A free-rolling toy car wheel turns on an axle made of two flat strips that cross at right angles; this is one of the two. Measured from the car's midplane, the other strip is 3 mm thick, solid from 56 to 84 mm and slotted inboard of 56. A thrust washer must stop at 43 mm, facing inward, and another at 60 mm, facing outward. From 60 mm outward sit seven discs of 3 mm, each up to 0.1 mm thicker: six have holes 11.8 mm wide for this strip, and the last, 11 mm wide, must be locked on without tools or glue. Inboard of 43 mm, a washer and a journal disc with a hole 10.9 mm wide are pressed on, out to 37 mm. The wheel bends the whole axle with up to 33 N mm. Make 2,000 a year for use in dry rooms.

Torque is nil and bending small, so the strip is laser-cut from 3 mm plywood.

Its middle, from 43 to 60 mm, is 16 mm wide, and the ends are 11 mm. The steps are the shoulders for both thrust washers. A slot open toward the wheel starts at 56 mm and takes the other strip.

Beyond 60 mm this slot widens from 3 to 4 mm. That leaves two legs, each 3.5 mm wide, with 0.5 mm of room to spring inward. Each has a 0.3 mm barb that locks the last disc. Bending a leg by 0.3 mm over 21.8 mm strains it by 1.5 x 0.3 x 3.5 / 21.8² = 0.33%.

Seven thick discs stack to 21.7 mm. The barbs' shoulders stand 21.8 mm from the washer's seat, so they still catch; with nominal discs there is 0.8 mm of slack.

The two legs alone have a section modulus of 7 x 3² / 6 = 10.5 mm³, so 33 N mm gives 3.1 MPa.

CAD program (OpenSCAD, mm):

```openscad
// Front axle fork. x runs toward the wheel, from 0 at the slot's closed end, 56 mm from the car's midplane.

$fn = 96;

T = 3;  // sheets sanded to +-0.1; slots are cut to the thickness measured on each batch
BARB = 0.3;
LEAD_IN = 0.6;
SIDES = [-1, 1];
WHEEL_X = 72;  // inner face of the three layers
AXLE_END = 84;
AXLE_W = 11;
SHOULDER_W = 16;
LAP_X = 56;
CAP_X = WHEEL_X + 2 * T;
FORK_GAP = 4;  // the fork's legs have room to spring in behind the hub cap
CAP_PLAY = 0.8;  // between hub cap and barbs: seven sheets are stacked on the fork, and all may be thick
END_PLAY = 0.5;
BEARING_X = 63.5;  // inner faces
CHEEK_X = 36.5;
OUTER_WASHER_X = BEARING_X - END_PLAY - T;
INNER_WASHER_X = CHEEK_X + T + END_PLAY;

start = INNER_WASHER_X + T;
tip = INNER_WASHER_X - 2 * T;

// A rectangle about the x axis, with rounded corners if a radius is given.
module panel(from, to, width, radius = 0) {
    offset(r = radius) offset(delta = -radius)
        translate([from, -width / 2]) square([to - from, width]);
}

// A tab that points right, or left if its length is negative.
module side_tab(width, root, length) {
    end = root + length;
    lead = sign(length) * LEAD_IN;
    polygon([
        [root, -width / 2],
        [end - lead, -width / 2],
        [end, -width / 2 + LEAD_IN],
        [end, width / 2 - LEAD_IN],
        [end - lead, width / 2],
        [root, width / 2]
    ]);
}

// A barb on a tab's edge, standing out to one side (1 or -1), that catches behind a plate's far face and leads in from the tab's tip.
module barb(edge, out, face, end, play) {
    shoulder = face + play;
    inside = edge - out * LEAD_IN;
    polygon([[shoulder, edge + out * BARB], [shoulder, inside], [end, inside]]);
}

module strip() {
    difference() {
        union() {
            panel(start, OUTER_WASHER_X, SHOULDER_W);
            side_tab(AXLE_W, OUTER_WASHER_X, AXLE_END - OUTER_WASHER_X);
            side_tab(AXLE_W, start, tip - start);
        }
        panel(LAP_X, LAP_X + AXLE_END, T);
        // The open end of the lap, widened to two legs whose barbs catch behind a hub cap.
        panel(OUTER_WASHER_X, 2 * AXLE_END - OUTER_WASHER_X, FORK_GAP, 1);
    }
    for (s = SIDES)
        barb(s * AXLE_W / 2, s, CAP_X + T, AXLE_END, CAP_PLAY);
}

linear_extrude(height = T)
    translate([-LAP_X, 0]) strip();
```
